A stainless band, 130 x 0.61 mm, is stretched over an indoor linear motor stage against falling clippings, and at each end a clamp must press it onto a bar and hold its 500 N pull. Measured from the stage's end and from the end plate's top, which is 140 mm wide and 20 mm deep, that top has M4 threads 12 mm in, at ±23 and ±61 mm from the centreline; the bar lies from 22.6 to 48 mm in, its top 3 mm higher, with M3 threads at 0 and ±40.5 mm, 32 mm in, and at ±20.25 and ±60.75 mm, 43.5 mm in. Nothing else carries the bar: it hangs from the clamp by its M3 screws, which pass through holes in the band, and slides with it. The clamp has to slide 4 mm inward and 2.5 mm outward while the band is drawn taut, its top is wiped with a cloth, so no screw head may stand proud, and 800 are made a year.

The clamp rests on the end plate and presses on the band at once, so its underside has two levels. From 21.5 mm in, a rebate of 3.61 mm takes up the bar's 3 mm and the band's 0.61 mm. The piece is milled from aluminium 6061-T6 flat bar, 140 x 45 x 7 mm.

Four slots, 4.5 mm wide, give the M4 screws 4.25 mm either way, enough for both. A wider step, 4 mm deep, sinks the M4 heads flush and leaves 3 mm under them. At a friction of 0.15, each screw must clamp with 500 / 0.15 / 4 = 833 N, which an M4 gives easily.

Over the band 3.39 mm is left. The countersinks for the M3 heads are 1.7 mm deep, so a land of equal height stays below each. Seven screws in two staggered rows spread the grip across the band, about 500 / 7 = 71 N each. The upper edges have a 0.5 mm chamfer.

The model, in OpenSCAD:

```openscad
// Clamp plate.

$fn = 96;

WIDTH = 140;
CLEAR_3 = 3.4;
CLEAR_4 = 4.5;
END_H = 80;
CLAMP_Y = 3;
CLAMP_L = 45;
CLAMP_T = 7;
CLAMP_STEP = 21.5;
CLAMP_EDGE = 0.5;
SLOT_XS = [-61, -23, 23, 61];
SLOT_Y = 12;
SLOT_TRAVEL = 8.5;
SLOT_W = 7.5;
SLOT_SINK = 4;
BAR_TOP = 83;
GRIP_PITCH = 40.5;
GRIP_SINK_D = 6.8;
GRIP_HOLES = concat(
    [for (i = [0:2]) [GRIP_PITCH * (i - 1), 32]],
    [for (i = [0:3]) [GRIP_PITCH * (1.5 - i), 43.5]]
);
BAND_T = 0.61;

eps = 0.01;

module blank() {
    hull() {
        translate([-WIDTH / 2, CLAMP_Y, 0])
            cube([WIDTH, CLAMP_L, CLAMP_T - CLAMP_EDGE]);
        translate([-WIDTH / 2 + CLAMP_EDGE, CLAMP_Y + CLAMP_EDGE, 0])
            cube([WIDTH - 2 * CLAMP_EDGE, CLAMP_L - 2 * CLAMP_EDGE, CLAMP_T]);
    }
}

// Slot along y, open at the top of the plate
module slot(width, depth) {
    translate([0, 0, CLAMP_T - depth])
        linear_extrude(depth + eps)
            hull()
                for (y = [-SLOT_TRAVEL / 2, SLOT_TRAVEL / 2])
                    translate([0, y]) circle(d = width);
}

// Through hole with a 90 degree countersink at the top of the plate
module grip_hole() {
    sink = (GRIP_SINK_D - CLEAR_3) / 2;
    translate([0, 0, -eps])
        cylinder(d = CLEAR_3, h = CLAMP_T + 2 * eps);
    translate([0, 0, CLAMP_T - sink])
        cylinder(r1 = CLEAR_3 / 2, r2 = GRIP_SINK_D / 2 + eps, h = sink + eps);
}

module plate() {
    difference() {
        blank();
        translate([-WIDTH / 2 - eps, CLAMP_STEP, -eps])
            cube([WIDTH + 2 * eps, CLAMP_L, BAR_TOP + BAND_T - END_H + eps]);
        // the slots let the band be drawn taut
        for (x = SLOT_XS)
            translate([x, SLOT_Y, 0]) {
                slot(SLOT_W, SLOT_SINK);
                slot(CLEAR_4, CLAMP_T + eps);
            }
        for (p = GRIP_HOLES)
            translate(p) grip_hole();
    }
}

plate();
```
